- Fixes a motor cover to the flat outer face of a positioner's upright.
- One person fits the cover, so it must hang by itself before it is fastened and after it is released.
- Dimensions from the tilt axis. The cover's sheet is welded to this piece: 138 outside radius, 2 thick, with straight sides down to 190 below the axis. The bottom is closed by a separate floor.
- The upright ends at 172 radius and 172 to each side.
- A gearbox fills the middle out to 120 radius.
- The whole cover weighs about 8 kg, centred some 220 out from the upright.
- It is removed often, by people in gloves.
- Number needed: 200 a year.

Two jobs meet in one flat piece: a rim to screw through, and something to hang from. Laser-cut 2 mm DC01 does both without a fold.

The rim is an arch from 136 to 155 radius, open at the bottom. Its inner edge lines up with the inside of the cover, and its outer edge stays 17 mm within the upright. Five 5.5 mm holes take M5 screws: one at the crown and two down each side, all outside the cover where a key reaches them.

Two hooks point inward at ±123, 85 below the axis, about 14 mm clear of the gearbox. Each has a 7.4 mm slot, open below, that drops over a 7 mm shoulder screw. Lifting the cover 10 mm frees it. While it hangs, its weight tips it outward about its lower edge, 105 below the screws: 8 × 9.81 × 0.22 / 0.105 = 164 N, or 82 N on each screw head.

CAD program (CadQuery, mm):

```python
"""Tilt cover flange."""

import math
import cadquery as cq

CLEAR = {5: 5.5, 6: 6.6, 8: 9, 10: 11, 12: 13.5, 16: 17.5}
EDGE_BREAK = 0.3  # on the cut edges that a hand meets
SHEET_T = 2
ARCH_R, ARCH_FLANGE_R, ARCH_SCREW_R, ARCH_SCREW_UP, ARCH_SCREW_LOW = 138, 155, 147, 15, 22
TILT_COVER_DROP = 190
HOOKS = [(x, -85) for x in (-123, 123)]
HOOK_REACH = 11
HOOK_DOWN = 4
HOOK_SLOT = 7.4


def polar(radius, angle):
    return radius * math.cos(math.radians(angle)), radius * math.sin(math.radians(angle))


def arch_screws(drop):
    low = [(s * ARCH_SCREW_R, ARCH_SCREW_LOW - drop) for s in (-1, 1)]
    return [polar(ARCH_SCREW_R, 90), *low, *[(s * ARCH_SCREW_R, ARCH_SCREW_UP) for s in (-1, 1)]]


def arch(radius, drop):
    """A half circle about the origin on straight sides."""
    return (
        cq.Workplane("XY")
        .moveTo(-radius, 0)
        .lineTo(-radius, -drop)
        .lineTo(radius, -drop)
        .lineTo(radius, 0)
        .threePointArc((0, radius), (-radius, 0))
        .close()
    )


def holes(plate, points, d):
    """Holes right through, along z."""
    return plate.faces(">Z").workplane(origin=(0, 0, 0)).pushPoints(points).hole(d)


def break_edges(plate):
    """Breaks the outline of both faces of a flat plate."""
    return plate.faces("<Z or >Z").edges().chamfer(EDGE_BREAK)


drop = TILT_COVER_DROP
hooks = HOOKS

flange = arch(ARCH_FLANGE_R, drop).extrude(SHEET_T).cut(arch(ARCH_R - SHEET_T, drop).extrude(SHEET_T))
for x, y in hooks:
    tab = (
        cq.Workplane("XY")
        .box(2 * (HOOK_REACH + SHEET_T), HOOK_REACH + HOOK_DOWN, SHEET_T, centered=(True, False, False))
        .translate((x + math.copysign(SHEET_T, x), y - HOOK_DOWN, 0))
    )
    slot = (
        cq.Workplane("XY")
        .center(x, y - HOOK_DOWN)
        .slot2D(2 * HOOK_DOWN + HOOK_SLOT, HOOK_SLOT, 90)
        .extrude(SHEET_T)
    )
    flange = flange.union(tab).cut(slot)

flange = break_edges(flange)
flange = holes(flange, arch_screws(drop), CLEAR[5])

result = flange
```
